On the rear face of a stepping motor's stator, one part must keep eight coils off the steel, fence them in and carry the circuit board that joins them. From that face and the motor's axis: the poles stand at 45° with necks 10 mm wide between radii of 29.4 and 37.5 mm, the slots open through 3.5 mm mouths into a 52.2 mm bore, which the rear bracket's spigot enters, film liners 0.19 mm thick line the slots from 0.5 mm below the face, and the coils of 0.78 mm wire rise 5.4 mm. With a pole pointing up, its coil's two ends must stand upright at (-6.7, 28.9) and (11.5, 35.4) mm to enter 1.15 mm holes in the 1.2 mm board and pass it by 1 mm; the board also has four 2.1 mm holes on a 76 mm circle, the first at 20° from horizontal, and four leads whose soldered ends stand 1.5 mm below it over the top coil; 30,000 sets are built a year.

Sixteen wire ends have to meet sixteen holes at once, and that decides most of the shape. Each end is drawn into a 0.75 mm slot in a 3 mm boss, which pinches the 0.78 mm wire and keeps it upright.

Four posts carry the board 8 mm above the stator, about 2.6 mm clear of the coils, which leaves 1.1 mm under the leads' ends. Their pins stand 3.7 mm higher and the wires only 2.2 mm, so the board is guided 1.5 mm before it meets a wire.

Skirts 1 mm thick go 4 mm into the slots inside the liners and lap them by 3.5 mm, so no steel shows at the joint. The saddles over the necks are 1 mm thick with 0.8 mm rounded edges for the wire to bend over. Flat cheeks 20.4 mm wide fence the bore side and a rim fences the outside. Glass-filled, flame-retardant nylon is moulded with 1° of draft on the rim, cheeks, bosses and posts. The skirts are drawn straight and would drag in the mould over their 4 mm: before the tool is cut, both their faces must get 1° too, which thins their tips from 1 mm to 0.86 mm. The wire slots are drawn straight too, over 7 mm, and must get 0.25° a side: 0.75 mm wide at the top and 0.69 mm at the floor, they still pinch the wire over their whole height.

CAD program (CadQuery, mm):

```python
"""Rear insulator. It also has a slotted boss for each coil end, and four posts for the board."""

import math
import cadquery as cq

LEAD_IN, EDGE = 0.5, 0.3
POLES = 8
POLE_ANGLE = 360 / POLES
BORE_D = 52.2
YOKE = 37.5  # apothem of the yoke's inside
NECK, SHOE_BACK = 10, 29.4  # 1.4 T in the necks at 4 A
SLOT_MOUTH, SLOT_R = 3.5, 1.2
LINER = 0.19
LINER_PLAY = 0.05
SKIRT, SKIRT_PLAY, SKIRT_WALL = 4, 0.06, 1  # the skirts go inside the liners and lap them by 3.5
SKIRT_INSET = LINER_PLAY + LINER + SKIRT_PLAY
INSULATION = SKIRT_INSET + SKIRT_WALL
SADDLE, SADDLE_R = 1, 0.8
INSULATOR_BORE = 55
REAR_RIM_HEIGHT = 8
RIM_WALL = 1.2
RIM_FACE = YOKE - INSULATION
GUARD_FACE, GUARD_WALL, GUARD_WIDTH = 30.65, 1.25, 20.4  # a flat cheek, wider than the coil
WIRE_SLOT, WIRE_BOSS = 0.75, 3  # slots that pinch the coil's ends and hold them upright under the board's holes
POST_CIRCLE, POST_ANGLE, POST_D = 76, 20, 2.6
PIN_D, PIN_HEIGHT = 2, 3.7  # the pins pilot the board 1.5 before it meets the wires
MOULD_DRAFT = 1
WIRE_D, ENAMEL, WIRE_PITCH = 0.75, 0.015, 0.86
LAYERS, LAYER_TURNS = 5, 6
FIRST_LIFT, NESTED_RISE = 0.4, 0.66  # each layer lies in the grooves of the one below
FIRST_LANE = GUARD_FACE + FIRST_LIFT
WIRE_JOG = 2.2


def slope(degrees):
    return math.tan(math.radians(degrees))


def prism(sketch, z, to, angle=0):
    """A level sketch extruded from z to the height given, with its sides leaning in by the draft angle."""
    return cq.Workplane("XY", origin=(0, 0, z)).placeSketch(sketch).extrude(to - z, taper=angle)


def around(body, radius=0, start_angle=0):
    """One copy of the body for each pole."""
    return (
        cq.Workplane("XY")
        .polarArray(radius, start_angle, 360, POLES)
        .eachpoint(lambda loc: body.val().moved(loc))
    )


def rounded_polygon(points, corner_r):
    return cq.Sketch().polygon([*points, points[0]]).vertices().fillet(corner_r)


def octagon(apothem, corner_r):
    r = apothem / math.cos(math.radians(POLE_ANGLE / 2))
    angles = [math.radians((i + 0.5) * POLE_ANGLE) for i in range(POLES)]
    return rounded_polygon([(r * math.cos(a), r * math.sin(a)) for a in angles], corner_r)


def rounded_rect(width, height, corner_r):
    return cq.Sketch().rect(width, height).vertices().fillet(corner_r)


def slot_corners(inset=0.0):
    """The five corners of the winding slot on +y, from the right pole shoe round to the left one."""
    sin, cos = math.sin(math.radians(POLE_ANGLE / 2)), math.cos(math.radians(POLE_ANGLE / 2))
    neck, shoe, yoke = NECK / 2 + inset, SHOE_BACK + inset, YOKE - inset
    right = [((shoe * sin - neck) / cos, shoe), (yoke * sin - neck * cos, yoke * cos + neck * sin)]
    return [*right, (0, yoke / cos), *[(-x, y) for x, y in reversed(right)]]


def slot_outline(inset):
    return rounded_polygon(slot_corners(inset), max(SLOT_R - inset, EDGE))


def insulator_body(height):
    """Lies on the stack at z = 0: skirts inside the liners, a saddle on each pole, a rim and guards that fence the coils."""
    skirt_r = SHOE_BACK + SKIRT_INSET
    skirt = (
        prism(slot_outline(SKIRT_INSET), -SKIRT, 0)
        .faces("<Z").edges().chamfer(EDGE)  # leads it into the liner
        .cut(prism(slot_outline(INSULATION), -SKIRT, 0))
        .cut(cq.Workplane("XY", origin=(0, skirt_r, -SKIRT / 2)).box(SLOT_MOUTH, SLOT_MOUTH, SKIRT))
    )

    # the wire bends over round edges
    saddle = (
        cq.Workplane("XZ", origin=(0, GUARD_FACE, 0))
        .rect(NECK + 2 * INSULATION, 2 * SADDLE)
        .extrude(GUARD_FACE - RIM_FACE)
        .edges("|Y").fillet(SADDLE_R)
    )
    rounding = (
        cq.Workplane("XZ", origin=(0, GUARD_FACE, SADDLE))
        .rect(NECK + 2 * (INSULATION + EDGE), 2 * SADDLE_R)
        .extrude(GUARD_FACE - RIM_FACE)
        .cut(saddle)
    )

    # the rim's inside widens upward
    rim = prism(octagon(RIM_FACE + RIM_WALL, EDGE + RIM_WALL), SADDLE, height, MOULD_DRAFT).cut(
        prism(octagon(RIM_FACE, EDGE), SADDLE, height, -MOULD_DRAFT)
    )
    guard = prism(rounded_rect(GUARD_WALL, GUARD_WIDTH, EDGE), SADDLE, height, MOULD_DRAFT)
    mouths = (
        cq.Workplane("XY")
        .polarArray(GUARD_FACE, POLE_ANGLE / 2, 360, POLES)
        .rect(YOKE - BORE_D / 2, SLOT_MOUTH)
        .extrude(SADDLE)
    )

    return (
        prism(octagon(RIM_FACE + RIM_WALL, EDGE + RIM_WALL), 0, SADDLE)
        .cut(around(prism(slot_outline(INSULATION), 0, SADDLE), start_angle=POLE_ANGLE / 2))
        .union(prism(octagon(GUARD_FACE, EDGE), 0, SADDLE))
        .cut(cq.Workplane("XY").circle(INSULATOR_BORE / 2).extrude(SADDLE))
        .cut(mouths)
        .cut(around(rounding))
        .union(around(skirt, start_angle=POLE_ANGLE / 2))
        .union(rim)
        .union(around(guard, GUARD_FACE - GUARD_WALL / 2))
    )


def coil_ends():
    """Where the start and the finish of the top pole's coil pass the board."""
    first_x = NECK / 2 + INSULATION + FIRST_LIFT
    last_x = first_x + (LAYERS - 1) * NESTED_RISE
    return (
        (-first_x, FIRST_LANE - WIRE_JOG),
        (last_x + WIRE_JOG, FIRST_LANE + (LAYER_TURNS - 1) * WIRE_PITCH),
    )


def wire_slot(end, away, normal):
    """Runs up a ramp, away from the coil."""
    back = WIRE_D / 2 + ENAMEL
    return (
        cq.Workplane(cq.Plane(origin=(*end, 0), xDir=away, normal=normal))
        .polyline([
            (-WIRE_JOG, 0),
            (SADDLE - WIRE_JOG, SADDLE),
            (back, SADDLE),
            (back, REAR_RIM_HEIGHT),
            (-WIRE_JOG, REAR_RIM_HEIGHT),
        ])
        .close()
        .extrude(WIRE_SLOT / 2, both=True)
    )


start, finish = coil_ends()
boss = prism(rounded_rect(WIRE_BOSS, WIRE_BOSS, EDGE), 0, REAR_RIM_HEIGHT, MOULD_DRAFT)

post = cq.Workplane(
    obj=cq.Solid.makeCone(POST_D / 2 + REAR_RIM_HEIGHT * slope(MOULD_DRAFT), POST_D / 2, REAR_RIM_HEIGHT)
)
pin = (
    cq.Workplane(obj=cq.Solid.makeCone(PIN_D / 2, PIN_D / 2 - PIN_HEIGHT * slope(MOULD_DRAFT), PIN_HEIGHT))
    .faces(">Z").edges().chamfer(LEAD_IN)
    .translate((0, 0, REAR_RIM_HEIGHT))
)
post = post.union(pin)
posts = (
    cq.Workplane("XY")
    .polarArray(POST_CIRCLE / 2, POST_ANGLE, 360, 4)
    .eachpoint(lambda loc: post.val().moved(loc))
)

result = (
    insulator_body(REAR_RIM_HEIGHT)
    .union(around(boss.translate((*start, 0))))
    .union(around(boss.translate((*finish, 0))))
    .cut(around(wire_slot(start, (0, -1, 0), (-1, 0, 0))))
    .cut(around(wire_slot(finish, (1, 0, 0), (0, -1, 0))))
    .union(posts)
)
```
